The tail rotor shaft of a model helicopter is 5 mm thick and takes 0.25 N m at 10,150 rpm from a toothed belt, 6 mm wide with round teeth at 3 mm pitch. The driving pulley has 60 teeth and turns at 2,200 rpm. Taking the belt's middle as zero, the shaft's two bearings face each other at 9.7 mm on either side, with inner rings 6.5 mm across. A separate flange ring with a 7.5 mm bore, 2.5 mm deep, closes the belt's track at +3.7 mm and fills the room up to the bearing there. The shaft has a flat, 0.5 mm deep, at -6.9 mm. It is slid through last, with the belt already in place. 400 a year.

The speeds give 60 x 2,200 / 10,150 = 13 teeth. The pulley is turned from 6061-T6, and its round-bottomed grooves are cut with a 2 mm end mill that runs parallel to the axis. The mill has to enter from an open end, which is why only one flange, 17 mm across, belongs to this piece. On the open side a 7.53 mm spigot, lower than the grooves, takes the loose flange with 0.03 mm of interference.

The toothed part is 7.4 mm wide for the 6 mm belt. Below the grooves 2 mm of metal remains round the bore.

An 11 mm hub reaches toward the other bearing and ends in a 6.6 mm nose that meets only its inner ring. An M3 set screw in this hub lands on the shaft's flat. The bore opens from 5 to 5.1 mm under the spigot, where the pressed flange squeezes the metal, so the shaft still slides through.

CAD program (FreeCAD, mm):

```python
"""Tail pulley."""

import math
import FreeCAD as App
import Part
from FreeCAD import Vector


def steps(z, *stages, edge):
    """A turned outline [(diameter, z)] from z upward through stages (diameter, top), or (diameter, diameter at the top, top) for a cone, with its corners chamfered."""
    points = []
    for k, stage in enumerate(stages):
        low, high, top = stage[0], stage[-2], stage[-1]
        below = low - stages[k - 1][-2] if k else 9
        above = high - stages[k + 1][0] if k + 1 < len(stages) else 9
        first, last = (min(edge, step / 4, (top - z) / 4) * (step > 0 and low == high > 0) for step in (below, above))
        points += [(low - 2 * first, z), (low, z + first), (high, top - last), (high - 2 * last, top)]
        z = top
    return [p for k, p in enumerate(points) if k == 0 or p != points[k - 1]]


TAIL_SHAFT_D = 5
TAIL_BEARING = (5, 10, 4, 11.6, 0.8)
BELT_PITCH = 3
BELT_LAND = 0.38
GROOVE_W = 2
GROOVE_DEPTH = 1.3
PULLEY_FACE = 7.4
TAIL_TEETH = 13
TAIL_PULLEY_R = TAIL_TEETH * BELT_PITCH / 2 / math.pi - BELT_LAND
CASE_W = 27
CASE_WALL = 3
TAIL_GAP = CASE_W / 2 - CASE_WALL - TAIL_BEARING[4]  # half the room between the bearings
TAIL_FLANGE_D, TAIL_FLANGE_T, TAIL_PULLEY_HUB_D, TAIL_SPIGOT_D, TAIL_SPIGOT_L, PULLEY_SCREW_Y = 17, 0.8, 11, 7.5, 2.2, -6.9
TAIL_PULLEY_OUT = steps(-TAIL_GAP, (6.6, 0.4 - TAIL_GAP), (TAIL_PULLEY_HUB_D, -PULLEY_FACE / 2 - TAIL_FLANGE_T), (TAIL_FLANGE_D, -PULLEY_FACE / 2), (2 * TAIL_PULLEY_R, PULLEY_FACE / 2), (TAIL_SPIGOT_D + 0.03, PULLEY_FACE / 2 + TAIL_SPIGOT_L), edge=0.15)
TAIL_RELIEF_D = 5.1  # the bore is clear of the shaft where the flange is pressed on
TAIL_PULLEY_IN = steps(-TAIL_GAP, (TAIL_SHAFT_D, PULLEY_FACE / 2 - 0.2), (TAIL_SHAFT_D, TAIL_RELIEF_D, PULLEY_FACE / 2), (TAIL_RELIEF_D, PULLEY_FACE / 2 + TAIL_SPIGOT_L), edge=0)
SCREW_D, SCREW_DEPTH = 3, 3.6  # threads stand at their major diameter


def turned(outside, inside):
    """Revolves an outline [(diameter, z)] about the z axis."""
    points = [Vector(d / 2, 0, z) for d, z in [*outside, *reversed(inside)]]
    face = Part.Face(Part.makePolygon(points + points[:1]))
    return face.revolve(Vector(0, 0, 0), Vector(0, 0, 1), 360)


def belt_grooves(teeth, radius, low):
    """The round-bottomed grooves of a toothed pulley, as a list of cutters."""
    r = GROOVE_W / 2
    bottom = radius - GROOVE_DEPTH
    inner, outer = bottom + r, bottom + 2 * GROOVE_W
    a, b = Vector(inner, r, low), Vector(inner, -r, low)
    c, d = Vector(outer, -r, low), Vector(outer, r, low)
    wire = Part.Wire([
        Part.Arc(a, Vector(bottom, 0, low), b).toShape(),
        Part.LineSegment(b, c).toShape(),
        Part.LineSegment(c, d).toShape(),
        Part.LineSegment(d, a).toShape(),
    ])
    groove = Part.Face(wire).extrude(Vector(0, 0, PULLEY_FACE))
    return [groove.rotated(Vector(0, 0, 0), Vector(0, 0, 1), 360 * k / teeth) for k in range(teeth)]


pulley = turned(TAIL_PULLEY_OUT, TAIL_PULLEY_IN)
pulley = pulley.cut(belt_grooves(TAIL_TEETH, TAIL_PULLEY_R, -PULLEY_FACE / 2))

# the screw hole starts 1 mm outside the hub and opens into the bore
screw_hole = Part.makeCylinder(SCREW_D / 2, SCREW_DEPTH + 1, Vector(TAIL_PULLEY_HUB_D / 2 + 1, 0, PULLEY_SCREW_Y), Vector(-1, 0, 0))
pulley = pulley.cut(screw_hole)

result = pulley.removeSplitter()
Part.show(result)
```
